Bridge member for a dosing machine, 100 a year. It rests on two columns whose centres are 906 mm apart, and may be 996 mm long at most. Under each end a 12 mm steel foot is welded on, which is bolted to the column behind the member.

A 140 mm high steel rail bed is welded to its front face, with its lower edge 8 mm below the member's underside. On that bed a 26 kg head travels almost the full span, with its weight up to 300 mm forward of the member's middle. Its tips must not dip more than 0.03 mm from this member's flexing. A hood with its fittings, about 80 kg, hangs on it as a steady load.

Measured from mid-length and the underside: the hood takes M6 screws at x ±30 and ±380, on top and also on the rear face 20 mm up. Two air blocks take M5 screws on top at x ±100 and ±300. Switch leads pass in from the front at x −346.5 and +449.5, 42 mm up, through 12.5 mm holes.

With the load hanging in front, twist decides the section, and a closed tube resists twist far better than an open channel or a plate. I choose S235 box tube, 80 × 140 × 5 mm, sawn to 996 mm. The height matches the rail bed, so the bed is backed over nearly all its width.

The head puts 255 N × 300 mm = 76 N·m on the tube, half to each column. With J = 4.9 × 10⁶ mm⁴, that turns mid-span by 4.5 × 10⁻⁵ rad and lowers the tips by 0.014 mm. Sag adds 0.003 mm (I = 5.5 × 10⁶ mm⁴). The hood's weight does not move, so it is levelled out once.

The 5 mm wall takes M6 and M5 threads directly, with five or six turns, and nothing has to be held inside the tube. All holes are drilled in one jig, including the two lead holes in the front wall.

The model, in CadQuery:

```python
"""Beam. The origin is the middle of the tube, at mid-length and 70 mm above the underside; x runs along it, y to the rear and z up."""

import cadquery as cq

SIDES = (-1, 1)
SHEET = 2
HALF_W = 500
IN_W = HALF_W - SHEET
PLATE = 12
BRIDGE_Z = 933
GROMMETS = {"Beam grommet": (12.5, 19)}  # hole, wall
BEAM_D, BEAM_H, BEAM_WALL = 80, 140, 5  # box beam
BEAM_Z0 = BRIDGE_Z + PLATE
HOOD_SCREWS_X, HOOD_SCREW_Z = (-380, -30, 30, 380), 965
AIR_BLOCK_X = 200
AIR_BLOCK_EARS = 100
NUT_FLANGE = 10
HOUSING_L = 32
TRIP = 2
SWITCH_WAY = -20
X_ORIGIN_X, X_ORIGIN_Z = -465, 1007
X_TRAVEL, X_MIDDLE, X_NUT = 750, 465, 46.5
flange = X_MIDDLE + X_NUT + HOUSING_L / 2 + NUT_FLANGE  # the nut's front face at mid travel
X_SWITCHES = [flange - NUT_FLANGE - HOUSING_L - X_TRAVEL / 2 - TRIP, flange + X_TRAVEL / 2 + TRIP]


def box_tube(w, h, wall, length):
    outer = cq.Workplane("YZ").rect(w, h).extrude(length / 2, both=True).edges("|X").fillet(2 * wall)
    inner = cq.Workplane("YZ").rect(w - 2 * wall, h - 2 * wall).extrude(length / 2, both=True).edges("|X").fillet(wall)
    return outer.cut(inner)


AIR_BLOCK_SCREWS_X = [s * AIR_BLOCK_X + t * AIR_BLOCK_EARS for s in SIDES for t in SIDES]

top, rear = BEAM_H / 2, BEAM_D / 2
top_plane = cq.Workplane("XY", origin=(0, 0, top))
rear_plane = cq.Workplane("XZ", origin=(0, rear, 0))
front_plane = cq.Workplane("XZ", origin=(0, -rear, 0))

hood_screws_top = top_plane.pushPoints([(x, 0) for x in HOOD_SCREWS_X]).circle(6 / 2).extrude(-BEAM_WALL)
air_block_screws = top_plane.pushPoints([(x, 0) for x in AIR_BLOCK_SCREWS_X]).circle(5 / 2).extrude(-BEAM_WALL)
hood_screws_rear = (
    rear_plane.pushPoints([(x, HOOD_SCREW_Z - BEAM_Z0 - top) for x in HOOD_SCREWS_X])
    .circle(6 / 2)
    .extrude(BEAM_WALL)
)
switch_grommets = (
    front_plane.pushPoints([(X_ORIGIN_X + x, X_ORIGIN_Z + SWITCH_WAY - BEAM_Z0 - top) for x in X_SWITCHES])
    .circle(GROMMETS["Beam grommet"][0] / 2)
    .extrude(-BEAM_WALL)
)

beam = (
    box_tube(BEAM_D, BEAM_H, BEAM_WALL, 2 * IN_W)
    .cut(hood_screws_top)
    .cut(air_block_screws)
    .cut(hood_screws_rear)
    .cut(switch_grommets)
)

result = beam
```
